This gear drives a servo's output wheel, so it sees the highest tooth load of the loose gears: 39 N when the motor stalls on 6 V. It turns on a fixed 1.0 mm steel pin with grease. Heights start at its wheel's underside.

Its mates share an axis 6.0 mm from the pin. The driver has 9 teeth, module 0.316, 3.65 over the tips, shifted outward 0.35 module, from -0.3 to 2.38; reduction 29:9. The output wheel has 23 teeth, module 0.4, 9.76 over the tips, from 2.4 to 6.9; reduction 23:7. All at 25 degrees.

Another gear on the pin ends at -0.02. Above, a fixed boss 2.6 across round the pin limits the end play at 7.24. The cover leaves 10.4 mm of width up to 3.8, and only a 4.4 mm round space above that.

The 39 N sets the material and the long face. On a 7-tooth pinion of module 0.4 with 4.5 mm of face in mesh, 39 / (0.4 x 4.5 x 0.3) is 72 MPa at the root, taking a form factor of 0.3. Glass-filled nylon stands about 105 when moist. Acetal, at about 65, would fail.

The pinion is 3.72 over its tips and clears the 4.4 space. Beneath its teeth 0.54 mm of rim is left. The wheel has 29 teeth, is 9.56 across and 2.1 thick, and stays 0.3 under the output wheel that overlaps it.

On top stands a spigot 2 mm across and 0.2 high. It meets the fixed boss close to the pin, so the tooth ends never rub there, and leaves 0.14 of end play. The gear is one shot gated on its axis, with the bore reamed to 1.03.

The part in CadQuery (millimetres):

```python
"""Third gear."""

from math import acos, atan, cos, pi, radians, sin, tan
import cadquery as cq

TOP_SEAM = 16.5
LEAD_IN = 0.15
WELL_H = 0.8
DECK_TOP = TOP_SEAM - WELL_H
MOTOR_CENTRES, GEAR_CENTRES = 5.55, 6  # from the pin to the motor and to the output
STAGES = [(0.3, 7, 32, 1, 0.4, 2.85, 9.32, 0.095),
          (2 * GEAR_CENTRES / 52, 10, 42, 1.3, 0.4, 2.93, 9.96, 0.05),
          (2 * GEAR_CENTRES / 38, 9, 29, 2.1, 0.35, 3.65, 9.56, 0.05),
          (0.4, 7, 23, 4.5, 0.2, 3.72, 9.76, 0.06)]
PRESSURE_ANGLE = 25
BACKLASH = [0.06, 0.04, 0.04, 0.04]  # stage by stage; with the running play the output has 2 deg of free play
PINION_THINNING = 0.025  # in modules; the rest of the backlash comes off the wheel's teeth
RUN_PLAY = 0.03  # on the diameter; the bores of gears, deck and cover are cored small and reamed
WHEEL_GAP = 0.3
SPIGOT_D, SPIGOT_H = 2, 0.2  # the third gear's thrust face
WHEEL_Z = [DECK_TOP + WHEEL_GAP + sum(stage[3] + WHEEL_GAP for stage in STAGES[:k]) for k in range(4)]
WHEEL_TOP = WHEEL_Z[3] + STAGES[3][3]
PIN_D = 1


def polar(radius, angle):
    return radius * cos(angle), radius * sin(angle)


def involute(angle):
    return tan(angle) - angle


def gear_body(module, teeth, shift, tip, root, gap_at, thinning, width):
    """Involute teeth with fully rounded roots, between the radii root and tip; one gap points to the angle gap_at; thinning is in modules."""
    alpha = radians(PRESSURE_ANGLE)
    base = module * teeth / 2 * cos(alpha)
    gap = (pi / 2 - 2 * shift * tan(alpha) + thinning) / teeth - involute(alpha)
    first, last = 0, tan(acos(base / (tip + 0.1 * module)))
    for _ in range(60):  # the roll angle at which the root's arc runs into the flank without a notch
        first = max(0, root / base - tan(pi / 4 - (gap + first) / 2))
    rolls = [first + (last - first) * (k / 5) ** 0.7 for k in range(6)]
    flank = [polar(base / cos(atan(roll)), gap + roll - atan(roll)) for roll in rolls]
    other = [(x, -y) for x, y in flank]
    space = (
        cq.Workplane("XY")
        .moveTo(*flank[0])
        .spline(flank[1:], includeCurrent=True)
        .lineTo(tip + module, 0)
        .lineTo(*other[-1])
        .spline(other[-2::-1], includeCurrent=True)
        .threePointArc((root, 0), flank[0])
        .close()
        .extrude(width)
        .val()
    )
    spaces = (
        cq.Workplane("XY")
        .polarArray(0, gap_at, 360, teeth)
        .eachpoint(lambda loc: space.moved(loc))
    )
    return cq.Workplane("XY").circle(tip).extrude(width).cut(spaces)


def wheel_body(stage, toward, width):
    """The wheel of a stage, with a gap toward its pinion; its shift makes the pair fit their centres."""
    module, mate_teeth, teeth, _, mate_shift, mate_d, tip_d, clearance = STAGES[stage]
    alpha, both, centres = radians(PRESSURE_ANGLE), mate_teeth + teeth, GEAR_CENTRES if stage else MOTOR_CENTRES
    working = acos(module * both / 2 * cos(alpha) / centres)
    shift = (involute(working) - involute(alpha)) * both / (2 * tan(alpha)) - mate_shift
    return gear_body(module, teeth, shift, tip_d / 2, centres - mate_d / 2 - clearance, toward,
                     BACKLASH[stage] / module - PINION_THINNING, width)


def pinion_body(stage, toward, width):
    """The pinion of a stage, with a tooth toward its wheel."""
    module, teeth, _, _, shift, tip_d, mate_d, clearance = STAGES[stage]
    centres = GEAR_CENTRES if stage else MOTOR_CENTRES
    return gear_body(module, teeth, shift, tip_d / 2, centres - mate_d / 2 - clearance, toward + 180 / teeth,
                     PINION_THINNING, width)


def lead_in(d, size=LEAD_IN):
    """The cone that chamfers a hole's mouth at z = 0; the hole runs toward +z."""
    return cq.Workplane(obj=cq.Solid.makeCone(d / 2 + size, d / 2, size))


stage = 2
wheel_toward = 0
pinion_toward = 0
shaft_d = PIN_D

face, height = STAGES[stage][3], WHEEL_TOP - WHEEL_Z[stage]
spigot = cq.Workplane("XY").circle(SPIGOT_D / 2).extrude(height + SPIGOT_H)
bore = cq.Workplane("XY").circle((shaft_d + RUN_PLAY) / 2).extrude(height + SPIGOT_H)

result = (
    wheel_body(stage, wheel_toward, face)
    .union(pinion_body(stage + 1, pinion_toward, height))
    .union(spigot)
    .cut(bore)
    .cut(lead_in(shaft_d + RUN_PLAY))
)
```
